These dividers split a long, flat diesel tank into bays and stiffen it. Some also carry machinery that stands on top.

- The tank is 2,280 mm wide and 520 mm high inside. Two of its long corners, one low and one high, are bent with a 6.5 mm inside radius.
- Each stands across the tank and is fixed to floor and top.
- In the worst place, two mounts press down through the tank top at 450 mm either side of the centre line, 15 kN each, spread over 320 mm of width.
- Fuel must pass freely along the floor to the suction tube, and air along the top to the vent.
- Surging fuel must be slowed.
- All stand in diesel.
- 3,600 a year, all alike.

A flat 5 mm plate of S235 fills the tank's section, 2,280 x 520 mm. It is laser-cut and only oiled, since it lives in diesel.

The load settles the thickness. Under one mount the stress is 15,000 / (320 x 5) = 9.4 MPa. A strip 520 mm high, hinged at both ends, buckles at 9.87 x 210,000 x 5² / (12 x 520²) = 16 MPa.

Three 240 mm holes let fuel through at mid-height. They sit at the centre and 720 mm to each side, so the plate is solid from 120 to 600 mm, under all but 10 mm of each mount's width.

All four corners are cut off at 60 mm. The lower cuts drain each bay along the floor, the upper ones pass air, and together they clear the tank's two bends. The plate is symmetrical, so it cannot be fitted the wrong way round.

The part in OpenSCAD (millimetres):

```openscad
// Tank baffle.

$fn = 192;

TUBE = 25;
BASIN_T = 5;
DECK_T = 5;
DECK_Z = 615;
INNER_Y = 1145;
INNER_T = 5;
INNER_Z = 2 * TUBE + BASIN_T;
INNER_TOP = DECK_Z - DECK_T - TUBE;
INNER_H = INNER_TOP - INNER_Z;
BAFFLE_T = 5;

function spread(count, pitch, middle = 0) =
    [for (k = [0 : count - 1]) middle + pitch * (k - (count - 1) / 2)];

left = INNER_Y - INNER_T;
right = INNER_T - INNER_Y;
high = INNER_H - 2 * INNER_T;

module baffle() {
    rotate([90, 0, 90])
        linear_extrude(BAFFLE_T, center = true)
            difference() {
                polygon([
                    [left - 60, 0], [left, 60],
                    [left, high - 60], [left - 60, high],
                    [right + 60, high], [right, high - 60],
                    [right, 60], [right + 60, 0]
                ]);
                for (y = spread(3, 720))
                    translate([y, high / 2])
                        circle(d = 240);
            }
}

baffle();
```
